A partition separates each oil-filled transformer from the switchroom of a packaged substation. At its foot a low barrier is needed that holds the partition and keeps leaked oil on the transformer's side.

- It lies on the steel floor between two posts, 80 mm deep, whose facing sides are 2390 mm apart.
- The partition, 75 mm thick and 2388 mm wide, stands on the room side, its back in line with the posts' faces there. It ends 1 mm short of each post's facing side, so it does not bear on them. Each of its two halves has one M6 screw at the foot, 597.5 mm from the middle and 30 mm above the floor.
- The bay's floor has rims at most 40 mm high on its other three sides. Oil that overflows must not reach the switchroom first.
- 6 kV cables cross above; stay below 180 mm.
- When the lorry brakes, each screw passes on 200 N sideways.
- Hot oil is possible; air -45 to +40 °C.
- Yearly need: 80.

Oil finds the lowest edge, so this one is 60 mm high where the other rims are at most 40 mm. With the joints under the kerb and at both its ends sealed, a flooded bay spills over those before any oil reaches the switchroom. The ends matter as much as the foot: the tube is open there, and its screw holes lie only 30 mm up.

The part is S235 hollow section, 80 x 60 x 3, sawn square to 2390 mm. It fills the gap between the posts, is welded to them and is painted with the frame. Its 80 mm width equals the posts' depth, so its face is flush with theirs and backs the partition along the whole foot.

Two M6 threads, at half height and 597.5 mm from the middle, take one screw from each half of the partition. A hollow section gives this upright face and a closed top in one sawn piece, with no folding.

Braking bends it sideways with 200 x 597.5 / 17,500 = 7 MPa, far below the 235 MPa yield.

The model, in build123d:

```python
"""Kerb."""

from build123d import *

def about(size, middle=0):
    """The two ends of a size that is centred on middle."""
    return middle - size / 2, middle + size / 2


PANEL_SCREW = 6
HALF_W = 1350
WALL = 75
IN_X = HALF_W - WALL
POST = 80
KERB_SCREWS = about(IN_X - POST)
X = Vector(1, 0, 0)
Y = Vector(0, 1, 0)
UP = (Align.CENTER, Align.CENTER, Align.MIN)
CUT = Mode.SUBTRACT


def boss(d, points, way, length, mode=Mode.ADD):
    """A cylinder from each point along way."""
    with Locations(*[Plane(p, z_dir=way).location for p in points]):
        Cylinder(d / 2, length, align=UP, mode=mode)


def drill(d, points, way, depth):
    boss(d, points, way, depth, CUT)


def prism(sketch, axis, span, mode=Mode.ADD):
    """Extrudes a sketch along X (drawn in y, z), Y (drawn in x, z) or Z (drawn in x, y)."""
    start, end = sorted(span)
    plane = Plane.YZ.offset(start) if axis is X else Plane.XZ.offset(-start) if axis is Y else Plane.XY.offset(start)
    extrude([plane * face for face in sketch.faces()], amount=end - start, dir=axis, mode=mode)


def rounded(u, v, radius):
    """A rectangle with round corners between two values on each axis."""
    with BuildSketch() as sketch:
        with Locations((sum(u) / 2, sum(v) / 2)):
            RectangleRounded(abs(u[1] - u[0]), abs(v[1] - v[0]), radius)
    return sketch.sketch


def hollow(u, v, wall):
    """A cold-formed hollow section."""
    with BuildSketch() as sketch:
        add(rounded(u, v, 2 * wall))
        add(rounded((u[0] + wall, u[1] - wall), (v[0] + wall, v[1] - wall), wall), mode=CUT)
    return sketch.sketch


with BuildPart() as kerb:
    prism(hollow(about(POST), (0, 60), 3), X, about(2 * (IN_X - POST)))
    drill(PANEL_SCREW, [(x, -POST / 2, 30) for x in KERB_SCREWS], Y, 3)

result = kerb.part
```
